We need a see-through lid for a pipette-tip box: thumb-opened under 12 N, self-staying at 120°, and usable turned half round as a loose cover. Datum: the flange it lands on, 119 x 84 mm, centre.

- Inside: tips to z = 19.5 within x = ±53.8, y = ±35.8; the deck under them, to z = 8.5 within x = ±55.2, y = ±37.2 (±39.5 over the middle 20 mm of each side); a curb 115.8 x 80.8 mm outside, 1.8 mm high, with mid-wall gaps of 44 mm (ends) and 24.6 mm (sides).
- Front and rear: a sprung bar, inner face at y = ±41.9, behind a slot 11.5 mm long. Its two eyes, 3.4 x 1.3 mm, are at x = ±3, z = -1.75. Pockets 5.8 mm long, 2.5 mm deep, at x = ±10. The front bar mustn't be pressed in while the lid is shut.
- Ends: slots 14 mm long, outer face x = ±57.4, through a 1.2 mm thick flange.
- Hinge: 3 mm pins at x = ±30, y = 45.6, z = -7.5, between cheeks 6.6 mm apart; stop 6.4 to 8.4 mm from the axis, 150° back from straight up.
- Above: the next box's sockets, 6.1 mm, at x = ±49, y = ±33.

Steamed at 121 °C; 500,000 a year.

Snaps hold this lid at every side, so I mould it in translucent PP with a 1.2 mm wall, and let that wall be the latch spring. Two beads on a front tongue ride 0.7 mm past the bar into its eyes. They are ramped at 45°, so a lift under the thumb lip lets them out; I estimate 5.5 to 9.9 N, to be tested. Two lugs behind the bar keep it from being pressed in.

The hinge is a pair of forks, 6 mm wide, with a 2.4 mm mouth that snaps over the 3 mm pin. The front jaw is thin so that it can spread. The rear one is thick, because its heel takes the stop's force.

Turned round, the forks hang free, so a rib at each end snaps 0.7 mm under the flange and holds that side.

At 28 mm high, the sunk roof clears the tips by 5.8 mm. Four pips, 5.5 mm across, locate the next box. The walls lean 4.5° for release.

The part in build123d (millimetres):

```python
"""Lid."""

from math import cos, radians, sin, tan
from build123d import *

box_l, box_w, box_r, wall = 118.6, 83.6, 4, 1.2
rib_draft, step_slope = 0.5, 30
base_l = 135
hinge_x = 30
hinge_y = 45.6
hinge_z = -4
hook_w, hook_bore, hook_mouth, hook_rib, jaw_t, jaw_l, jaw_gap = 6, 3.3, 2.4, 1.4, 1.3, 6, 1.6
heel_r, heel_angle, stop_l = 8.4, 30, 2
flange_h = 3.5
tray_wall = 1.2
bar_in_y = 41.9
eye_x = 3
eye_z = 1.75
eye_h = 1.3
end_slot_x = 57.4
lid_h, lid_draft, lid_edge_r = 28, 4.5, 1.6
roof_sunk, roof_end_y, roof_mid_y = 1.5, 21.5, 27
end_sunk, end_foot_y, end_crown_r = 1.8, 18.5, 170
recess_l, recess_z, recess_r, recess_sunk = 21.5, 15, 3, 1.5
pip_x, pip_y, pip_d, pip_h = 49, 33, 5.5, 0.8
lid_rib_x, lid_rib_z, lid_rib, lid_rib_out = 42.7, 8.5, 1.4, 0.8
thumb_l, thumb_z, thumb_out = 22.5, 3.4, 2.3
tongue_l, tongue_t, tongue_drop, tongue_rib = 10.5, 1, 3.3, 0.8
bead_l, bead_snap, bead_angle = 2.4, 0.7, 45
lug_x, lug_l, lug_drop = 10, 3.8, 2.2
detent_y, detent_t, detent_in_x, detent_drop, detent_snap, detent_angle = 4.5, 1.6, 56.1, 3.3, 0.7, 52
hinge_gap, hook_h = hinge_y - box_w / 2, flange_h - hinge_z  # from the axis to the walls, and up to the lid's rim
plate_z = flange_h - tray_wall
DOWN = Plane.XY.rotated((180, 0, 0))
SIDES, ENDS = (0, 180), (90, 270)


def wall_plane(turn, inset, lean):
    """On a wall of the box, y up and z inward. turn: 0 is the front; lean: inward toward the top."""
    half = (box_w if turn in SIDES else box_l) / 2 - inset
    return Plane(Rot(0, 0, turn) * Pos(0, -half, 0) * Rot(90 - lean, 0, 0) * Rot(0, 180, 0))


def bar(section, length, x=0):
    """A section drawn out along x; its corners are (y, z), or (y, z, radius) where they are round."""
    with BuildPart() as part:
        with BuildSketch(Plane.YZ.offset(x)) as outline:
            Polygon(*[corner[:2] for corner in section], align=None)
            for y, z, radius in (corner for corner in section if len(corner) == 3):
                fillet(outline.vertices().sort_by_distance((y, z, 0))[0], radius)
        extrude(amount=length / 2, both=True)
    return part.part


def drafted(plan, plane, height, draft):
    """A plan on a plane, drawn out with draft."""
    with BuildPart() as part:
        with BuildSketch():
            add(plan)
        extrude(amount=height, taper=draft)
    return part.part.moved(plane.location)


def fin(section, thick, z=0):
    """A section (y, z) as a plate across x, thickest at z and drafted up and down from there."""
    with BuildPart() as plate:
        with BuildSketch(Plane.XY.offset(z)):
            Rectangle(thick, base_l)
        extrude(amount=lid_h + 2, both=True, taper=rib_draft)
        add(bar(section, 2 * thick), mode=Mode.INTERSECT)
    return plate.part


def bow(length, back_y, end_y, mid_y):
    """A plan that is straight at the back and bowed outward, on the +y side."""
    with BuildSketch() as plan:
        with BuildLine():
            Polyline((-length / 2, end_y), (-length / 2, back_y), (length / 2, back_y), (length / 2, end_y))
            ThreePointArc((length / 2, end_y), (0, mid_y), (-length / 2, end_y))
        make_face()
    return plan.sketch


def polar(radius, angle):
    """(y, z) about the hinge's axis; the angle runs from straight up toward the back."""
    return radius * sin(radians(angle)), radius * cos(radians(angle))


def lid_shape(inset):
    """The lid with its sunk roof, crowned end panels and recesses: the outside, or the room in it."""
    grow, reach = 0.3 + 0.6 * inset, lid_h + 5
    end_top_y = end_foot_y + (roof_end_y - end_foot_y) * reach / lid_h
    with BuildSketch() as roof:
        add(bow(box_l + 4, 0, roof_end_y - 0.8 + grow, roof_mid_y + grow))
        mirror(about=Plane.XZ)
    with BuildPart() as end:
        with BuildSketch(Plane.XY.offset(-0.5)):
            Polygon((-end_foot_y - grow, -2), (end_foot_y + grow, -2), (end_top_y + grow, reach), (-end_top_y - grow, reach), align=None)
        extrude(amount=end_sunk + 0.5, taper=step_slope)
        with Locations((0, 0, end_crown_r + 0.1)):
            Cylinder(end_crown_r, 3 * reach, rotation=(90, 0, 0), mode=Mode.SUBTRACT)
    with BuildPart() as hood:
        with BuildSketch():
            RectangleRounded(box_l - 2 * inset, box_w - 2 * inset, box_r - inset)
        extrude(amount=lid_h - inset, taper=lid_draft)
        fillet(hood.edges().group_by(Axis.Z)[-1], lid_edge_r - inset)
        add(drafted(roof.sketch, DOWN.offset(inset - lid_h - 0.5), roof_sunk + 0.5, step_slope), mode=Mode.SUBTRACT)
        add([wall_plane(turn, inset, lid_draft) * end.part for turn in ENDS], mode=Mode.SUBTRACT)
        for turn in SIDES:
            with BuildSketch(wall_plane(turn, inset - 0.5, lid_draft)):
                with Locations((0, recess_z - grow)):
                    RectangleRounded(recess_l + 2 * grow, lid_h, recess_r + grow, align=(Align.CENTER, Align.MIN))
            extrude(amount=recess_sunk + 0.5, taper=step_slope, mode=Mode.SUBTRACT)
        with BuildSketch(Plane.XY.offset(lid_h - inset)):
            with GridLocations(2 * pip_x, 2 * pip_y, 2, 2):
                Circle((pip_d - 1.5 * inset) / 2)
        extrude(amount=pip_h, taper=15)
    return hood.part


def hinge_hook():
    """A fork about the hinge's axis, open downward. The thin front jaw snaps over the pin; the thick rear one bears the heel's leverage."""
    r, lip, (heel_y, heel_z) = hook_bore / 2, hook_mouth / 2, polar(heel_r, heel_angle)
    front, wall_y, rib_h = -r - jaw_t, -hinge_gap - 0.6, lid_h - lid_edge_r
    top_y = wall_y - rib_h * tan(radians(lid_draft))
    outline = [(front, hook_h), (front, -lip), (-2.2, -2.4), (-lip, -1.35), (-lip, 0), (lip, 0), (lip, -1.35), (2.2, -2.4), (heel_y, 0, 3),
               polar(heel_r - stop_l - 0.6, heel_angle), (heel_y, heel_z), (heel_y, hook_h), (wall_y, hook_h + 2.5), (wall_y, hook_h)]
    gusset = [(wall_y, hook_h), (heel_y, hook_h), (top_y + 2, hook_h + rib_h - 1), (top_y, hook_h + rib_h)]
    with BuildPart() as hook:
        add([fin(outline, hook_w, hook_h), fin(gusset, hook_rib, hook_h)])
        with BuildSketch(Plane.YZ):
            Circle(r)
            with Locations((jaw_gap / 2 - r, jaw_l / 2)):
                SlotCenterToCenter(jaw_l, jaw_gap, rotation=90)
        extrude(amount=hook_w, both=True, mode=Mode.SUBTRACT)
    return hook.part


def lid_detent():
    """A rib of the end wall, drawn along +y. Its foot snaps under the tray's flange, whichever way round the lid is put on."""
    outer, nose, ledge = end_slot_x - 0.2, end_slot_x + detent_snap, plate_z - flange_h - 0.05
    nose_z, wall_x = ledge - detent_snap / tan(radians(detent_angle)), box_l / 2 - wall / 2
    top = lid_h - roof_sunk - wall
    section = [(detent_in_x, 0), (detent_in_x + 0.05, -detent_drop), (detent_in_x + 0.6, -detent_drop), (nose, nose_z - 0.1), (nose, nose_z),
               (outer, ledge + 0.2 / tan(radians(detent_angle))), (outer, 0), (wall_x, 0), (wall_x - top * tan(radians(lid_draft)), top), (detent_in_x - 0.2, top)]
    return fin(section, detent_t, top)


y = -box_w / 2
with BuildSketch() as ribs:
    with Locations((-lid_rib_x, lid_rib_z), (lid_rib_x, lid_rib_z)):
        Rectangle(lid_rib, lid_h, align=(Align.CENTER, Align.MIN))
with BuildPart() as room:
    add(lid_shape(wall))
    add([drafted(ribs.sketch, wall_plane(turn, wall - 0.6, lid_draft), lid_rib_out + 0.6, 10) for turn in SIDES], mode=Mode.SUBTRACT)
with BuildPart() as thumb:
    with BuildSketch():
        with BuildLine():
            ThreePointArc((-thumb_l / 2 - 0.5, 0), (0, -thumb_out - 0.3), (thumb_l / 2 + 0.5, 0))
            Line((-thumb_l / 2 - 0.5, 0), (thumb_l / 2 + 0.5, 0))
        make_face()
    revolve(axis=Axis.X, revolution_arc=-95)
nose, ledge = -bar_in_y - bead_snap, eye_z + eye_h / 2 - flange_h - 0.05
nose_z, heel_z = (ledge + run / tan(radians(bead_angle)) for run in (-bead_snap, bar_in_y + y))
bead = [(y, nose_z - 0.55), (nose, nose_z - 0.05), (nose, nose_z), (y, heel_z)]
tongue, lug = ([(y, 0), (y, 0.5 - drop), (y + 0.5, -drop), (y + tongue_t - 0.05, -drop), (y + tongue_t, 0)] for drop in (tongue_drop, lug_drop))
brace = [(y, 0), (y - 0.4, 0), (y - 0.4, thumb_z), (y + 0.5, thumb_z)]
with BuildPart() as lid:
    add(lid_shape(0))
    add(room.part, mode=Mode.SUBTRACT)
    with Locations((0, y + 0.55, thumb_z)):
        add(thumb.part)
    add([fin(tongue, tongue_l)] + [bar(bead, bead_l, x) for x in (-eye_x, eye_x)])  # the latch; the wall is its spring
    add([bar(brace, tongue_rib, x) for x in (-tongue_l / 2, 0, tongue_l / 2)])
    with GridLocations(2 * lug_x, 0, 2, 1):  # lugs keep the front catch from being pressed in
        add(fin(lug, lug_l))
    add([Pos(0, detent_y) * Rot(0, 0, turn) * lid_detent() for turn in ENDS])
    with Locations((-hinge_x, hinge_y, -hook_h), (hinge_x, hinge_y, -hook_h)):
        add(hinge_hook())

result = lid.part
```
